- Keeps a pump housing on its base while leaving it free to turn. Datum: the shoulder on the base's neck.
- Base: shoulder 36 mm across; above it a male thread 34 × 1.5, 8.7 mm high.
- Housing: its floor has a 36.3 mm hole round the shoulder, and its top face lies 0.3 mm below the datum.
- Room: ribs in the housing leave a 40.8 mm circle. A valve block comes down later to 9.7 mm above the datum.
- Access is only from above, down a 45 mm bore about 100 mm deep.
- Load: a 60 N jerk lifts the housing against this part at the end of a filling stroke.
- It must not work loose as the housing is turned.
- Out of the liquid, but exposed to fumes and to steam at 121 °C.
- One per pump, 5,000 a year.

The narrow ring of space between neck and ribs leaves room for a plain round nut, with no flats or flange.

- **Outside, 40.2 mm:** it clears the ribs by 0.3 mm and overlaps the housing's floor by 1.95 mm all round. That is 234 mm², so the 60 N jerk gives 0.26 MPa.
- **Seating:** the nut tightens against the shoulder, not the floor. The 0.3 mm gap stays open, so turning the housing does not drag the nut round.
- **Height, 8 mm:** this gives about five turns of thread and ends 1.7 mm below the valve block.
- **Key slots:** two crossing slots, 3 mm wide and 2 mm deep, cut the top face in four places. The neck stands 0.7 mm above the nut, so the key is a tube that fits over it and reaches down the bore.

At this stress PP is ample, and it bears the steam. The nut is injection moulded on a core that unscrews, with a slight taper outside for release.

The model, in CadQuery:

```python
"""Swivel nut."""

import cadquery as cq

SWIVEL_THREAD = 34
SWIVEL_NUT_D = 40.2
SWIVEL_NUT_H = 8

r = SWIVEL_NUT_D / 2
nut = (
    cq.Workplane("XZ")
    .polyline([(SWIVEL_THREAD / 2, 0), (r, 0), (r - 0.15, SWIVEL_NUT_H), (SWIVEL_THREAD / 2, SWIVEL_NUT_H)])
    .close()
    .revolve(360, (0, 0, 0), (0, 1, 0))
)

# slots for a tube key
slots = cq.Workplane("XY", origin=(0, 0, SWIVEL_NUT_H - 2))
nut = nut.cut(slots.box(2 * r, 3, 2, centered=(True, True, False)))
nut = nut.cut(slots.box(3, 2 * r, 2, centered=(True, True, False)))

result = nut
```
